The meter wire of a current transformer ends in an M5 ring or fork lug, and this part joins it to the winding. Take the screw axis as datum. The housing holds the part in two facing pockets, 9.2 mm wide and 1.7 high, with 11 mm open between them and 18.2 mm from bottom to bottom. An M5 screw comes from below and is tightened to 2 Nm; the wire lug bears on the underside. Above, the housing floor has an opening 6.9 mm wide along the pocket line, reaching 3.45 mm to one side of the axis and 8.2 to the other. The steel core is 14 mm above the lug's bearing face. Inside, a flat copper wire of 1.65 x 0.9 mm has to be soldered on. It carries 6 A continuously. We use 40,000 a year.

Brass C260 draws, bends and solders well, and 40,000 a year justifies a progressive die. The strip is 1.5 mm thick, and the pad measures 9 x 18 mm, so each end sits 3.5 mm deep in its pocket and the pocket walls take the tightening torque.

1.5 mm holds fewer than two M5 threads, so a collar is drawn up 1.7 mm and tapped through. That gives 3.2 mm, four full pitches. At 2 Nm the screw pulls about 2,000 N, and over some 38 mm² of thread the shear is 53 MPa.

A tag 6.5 mm wide turns up through the floor opening, with an inner bend radius of one thickness. It ends 8 mm above the pad, well below the core. Its 2.2 mm eye passes the flat wire, whose diagonal is 1.9 mm. Beside the eye 6.5 mm² of brass remains, ample for 6 A.

The model, in OpenSCAD:

```openscad
// Terminal. A pad under z = 0 with a drawn collar, tapped M5, and a solder tag bent up at +y.

$fn = 96;

THREAD = 5;
TERMINAL_X = 20.5;
STRIP_T = 1.5;
PAD_W = 9;
PAD_L = 18;
COLLAR_H = 1.7;
TAG_W = 6.5;
TAG_X = 14;
TAG_H = 8;
EYE_H = 5;
EYE_D = 2.2;

tag = TERMINAL_X - TAG_X;
eps = 0.01;

function arc(centre, r, from, to, steps = 24) =
    [for (i = [0:steps])
        let (a = from + (to - from) * i / steps)
        centre + r * [cos(a), sin(a)]];

module side() {
    bend = [tag - STRIP_T, STRIP_T];
    polygon(concat(
        [[0, -STRIP_T]],
        arc(bend, 2 * STRIP_T, -90, 0),
        [[tag + STRIP_T, TAG_H], [tag, TAG_H]],
        arc(bend, STRIP_T, 0, -90),
        [[0, 0]]
    ));
}

difference() {
    union() {
        rotate([90, 0, 90])
            linear_extrude(TAG_W, center = true)
                side();
        translate([-PAD_L / 2, -PAD_W / 2, -STRIP_T])
            cube([PAD_L, PAD_W, STRIP_T]);
        translate([0, 0, -STRIP_T])
            cylinder(d = THREAD + STRIP_T, h = STRIP_T + COLLAR_H);
    }
    translate([0, 0, -STRIP_T - eps])
        cylinder(d = THREAD, h = STRIP_T + COLLAR_H + 2 * eps);
    translate([0, tag - eps, EYE_H])
        rotate([-90, 0, 0])
            cylinder(d = EYE_D, h = STRIP_T + 2 * eps);
}
```
